Signal wires from a torque sensor leave an aluminium housing through a drilled hole, and this part keeps the metal edge from cutting them. The flat cable's end is 5 mm wide and 0.3 mm thick and has to be threaded through. The wall is 2.5 mm thick at its thinnest, over a round 15 mm bore; its hole is 7.2 mm, with a seat 8.4 mm across and 0.6 mm deep in the outer face. An insulating film and a circuit board lie flat on that outer face, and a close-fitting ring on the inside must be able to slide out along the bore, so nothing may project on either side. The cable is soldered to a flat on that ring, right under the hole, and rises straight through the hole and a 6 x 3 mm slot in film and board. There is no load beyond light cable movement. Indoor use, 300 a year.

The job needs a smooth, insulating edge that can be made without a mould. Black acetal rod turns cleanly and needs no finishing at 300 a year.

A 6 mm bore lets the 5 mm cable end pass and leaves a wall of about 0.6 mm in the hole. The shank is 7.17 mm, so it pushes in by hand. The mouths of the bore are chamfered, so that the cable's end goes in without catching and its edges meet no sharp corner.

A flange 8.2 mm across and 0.5 mm thick rests in the seat and keeps the bush from dropping into the bore. Its top lies 0.1 mm below the outer face, so the film lies flat and also holds the bush down; no glue or barb is needed. The whole bush is 2.2 mm long and ends 0.2 mm short of the bore, clear of the ring that slides past. The hole's inner metal edge stays bare below it, by 0.2 mm at the bore's crown and 1.1 mm at the sides. The cable rises straight, and the bush keeps it about 0.6 mm from that metal; a cable led off along the bore would rub on it.

The part in FreeCAD (millimetres):

```python
"""Lead bush. z = 0 is its inner end, 2.3 below the housing's outer face; the flange is at the top."""

import math
import FreeCAD as App
import Part
from FreeCAD import Vector

SLIP = 0.03  # comes off a shaft that slides or is pushed in by hand
BUSH_HOLE, BUSH_BORE, BUSH_L, BUSH_SEAT_D, BUSH_SEAT = 7.2, 6, 2.3, 8.4, 0.6  # passes the torque sensor's flat cable, 5 x 0.3 at its end; BUSH_L counts from the housing's outer face


def stepped(steps, edge, inside=False, start=0):
    """The (diameter, z) corners of a stepped shaft or bore, with its outer edges chamfered."""
    way, points = (1 if inside else -1), []
    for k, (d, end) in enumerate(steps):
        rises = [way * (steps[n][0] - d) / 2 if 0 <= n < len(steps) else math.inf for n in (k - 1, k + 1)]
        rear, front = (min(edge, rise / 2) if rise > 0.15 else 0 for rise in rises)
        points += [(d + 2 * way * rear, start), (d, start + rear)] if rear else [(d, start)]
        points += [(d, end - front), (d + 2 * way * front, end)] if front else [(d, end)]
        start = end
    return points


def half_section(outside, inside=None):
    """The face that is revolved about z; without a bore it is solid."""
    inside = inside or [(0, outside[0][1]), (0, outside[-1][1])]
    points = [Vector(d / 2, 0, z) for d, z in outside + inside[::-1]]
    return Part.Face(Part.makePolygon(points + points[:1]))


BUSH_OUTSIDE, BUSH_INSIDE = [(BUSH_HOLE - SLIP, BUSH_L - BUSH_SEAT), (BUSH_SEAT_D - 0.2, BUSH_L - 0.1)], [(BUSH_BORE, BUSH_L - 0.1)]
SMALL_EDGE, FINE_EDGE = 0.2, 0.1

section = half_section(stepped(BUSH_OUTSIDE, FINE_EDGE), stepped(BUSH_INSIDE, SMALL_EDGE, inside=True))
bush = section.revolve(Vector(0, 0, 0), Vector(0, 0, 1), 360)

result = bush
Part.show(result)
```
